The shaft joins a gimbal's camera holder to its two bearings and lets a sensor lead through its middle; the lead's plug measures 2.8 × 1.4 mm end on. Lengths count from the face where the holder meets the rotor cap. The cap has a 6.0 mm H7 bore, 0.9 mm long. On the other side of that face the holder has a recess 12 mm wide and 0.57 mm deep, with a 9.4 mm opening through its floor for the lead, and three screws pull holder and cap together. Two bearings, 5 × 9 × 3 mm and 0.6 mm apart, start at 1.1 mm and are bonded on. A magnet collar with a 4.3 mm H7 bore sits from 7.7 to 8.9 mm and is pressed against a stop, so that the balls take no press force. A knock brings 10 N, 13.65 mm from the first bearing's middle. 1,500 shafts are needed yearly.

The plug is 3.1 mm across its corners, so the bore is 3.4 mm, with a 4.4 mm mouth where the lead bends out. In a 4.98 mm journal this leaves 0.79 mm of wall. The knock bends it with 10 × 13.65 = 137 N·mm on 9.5 mm³, or 14 MPa, so aluminium 6061-T6 is strong enough and saves mass over steel.

The cap's seat is too short to hold the camera's overhang by its press fit. I therefore give the shaft a flat head, 11.94 mm wide and 0.6 mm thick. The recess is 0.03 mm shallower, so the screws clamp the head between holder and cap. With an ordinary ±0.05 mm on both depths the head could lie 0.07 mm loose. So I hold the head to 0.60 ± 0.01 mm and ask the holder's designer to hold the recess to 0.57 ± 0.01 mm, which leaves 0.01 to 0.05 mm to clamp. The holder's drawing must say so before any are made: a recess at ±0.05 mm could still leave the head 0.03 mm loose.

The 6.02 mm press seat ends as the first bearing's shoulder. At 7.7 mm a step down to 4.32 mm stops the collar.

All seats, the head's bearing face and the bore are turned in one chucking, which keeps them true to each other.

CAD program (CadQuery, mm):

```python
"""Hollow shaft."""

import cadquery as cq

PRESS = 0.02
PILOT_PLAY = 0.06
LEAD_IN = 0.3
SEAM = 0.15
CAP_X = 8.2
CAP_T = 0.9
BEARING_W = 3
INNER_RING_D = 6
BEARING_X, BEARING_GAP, BEARING_PLAY = 9.3, 0.6, 0.02  # the play is that of their bonded seats
COLLAR_X = BEARING_X + 2 * BEARING_W + BEARING_GAP
SHAFT_D = 5
SHAFT_BORE = 3.4
SHAFT_MOUTH = 4.4
SHAFT_HEAD_D = 12
SHAFT_HEAD_H = 0.6  # held to 0.01 either way, as the holder's recess is only 0.03 shallower
SHAFT_TIP_D = 4.3
JOURNAL_D = SHAFT_D - BEARING_PLAY
ANGLE_MAGNET, NOSE_H = (12, 5.5, 1), 0.2  # its poles overhang the bearing's steel flange, which would short them
ANGLE_MAGNET_X = COLLAR_X + NOSE_H
SHAFT_END = ANGLE_MAGNET_X + ANGLE_MAGNET[2]


def turned(profile):
    """A half section of (radius, height) points, to be revolved about Z."""
    return cq.Workplane("XZ").polyline(profile).close()


def shaft_section():
    """Origin under the head: press seat for the cap, which is also the bearing's shoulder, journal, and press seat for the collar."""
    head, seat, journal, tip = (size / 2 for size in (SHAFT_HEAD_D - PILOT_PLAY, INNER_RING_D + PRESS, JOURNAL_D, SHAFT_TIP_D + PRESS))
    shoulder, step, end = (x - CAP_X for x in (BEARING_X, COLLAR_X, SHAFT_END))
    bore, mouth, back, taper = SHAFT_BORE / 2, SHAFT_MOUTH / 2, -SHAFT_HEAD_H, LEAD_IN / 4
    return [(bore, back + mouth - bore), (mouth, back), (head - LEAD_IN, back), (head, back + LEAD_IN), (head, 0), (seat, 0), (seat, CAP_T), (seat - taper, shoulder),
            (journal, shoulder), (journal, step - LEAD_IN), (journal - taper, step), (tip, step), (tip, end - LEAD_IN), (tip - taper, end), (bore + SEAM, end), (bore, end - SEAM)]


shaft = turned(shaft_section()).revolve(360, (0, 0, 0), (0, 1, 0))

result = shaft
```
